- Job: one long side of a shallow tray on the inner face of a box lid. It shelters plugs, and either of the two may have to carry the latch servo on its outer face.
- Datum: the middle of the wall's foot, on the lid panel.
- Ends: two cross walls, 12 mm thick and 25.4 mm high, stand with their inner faces 258 mm apart. The joints are glued.
- Foot: two 6 mm dowels stand 18 mm out of the panel, 96 mm either side of the datum.
- Servo: a flat side 23 mm long is bonded on, from 0.6 to 22.6 mm above the panel, with the shaft 98 mm from the datum.
- Above: the latch arm sweeps across at 29.8 mm. The plugs in the controller board inside reach 25.1 mm; three more, on the servo's lead, hang above them, up to 33.3 mm.
- Load: 8 N away from the panel, acting 14.1 mm outside the outer face.
- Quantity: 40 a year, for use in a dry porch.

The height is caught between the board's plugs at 25.1 mm and the latch arm at 29.8 mm. A 25.4 mm strip covers those plugs, matches the cross walls and leaves 4.4 mm under the arm. The three plugs on the servo's lead stand up to 7.9 mm above the rim and are not covered; a straight strip high enough for them would foul the arm. So the lead must change, not the wall: its socket has to be taped down flat on the controller's USB plug, whose top is 15.5 mm above the panel. The three plugs, 2.5 mm thick, then reach 18 mm and are covered too.

Plywood 12 mm thick leaves 3 mm of wood on each side of a 6 mm dowel hole. The holes are 19 mm deep, which gives the dowels 1 mm to spare and keeps 6.4 mm of wood under the rim.

The latch pull acts 20.1 mm from the wall's mid-plane. Even if only the 23 mm of foot under the servo carried it, the glue would see 6 × 8 × 20.1 / (23 × 12²) = 0.3 MPa.

The strip is sawn 257.6 mm long, so each end keeps a 0.2 mm glue line that also takes up errors in sawing and drilling. Both walls are identical, and the servo can go on either.

CAD program (CadQuery, mm):

```python
"""Long wall."""

import cadquery as cq

PLY = 12  # walls and panel come from one sheet
TRAY_L = 282
WALL_H = 25.4
GLUE_LINE = 0.2  # at each end of a long wall; takes up the scatter of saw, drill and sheet
LONG_WALL_L = TRAY_L - 2 * (PLY + GLUE_LINE)
DOWEL_D = 6
WALL_DOWEL_DEPTH = 19
LONG_DOWEL_PITCH = 192
length = LONG_WALL_L
dowel_pitch = LONG_DOWEL_PITCH

strip = (
    cq.Workplane("XY")
    .box(length, PLY, WALL_H, centered=(True, True, False))
    .faces("<Z")
    .workplane()
    .rarray(dowel_pitch, 1, 2, 1)
    .hole(DOWEL_D, WALL_DOWEL_DEPTH)
)

result = strip
```
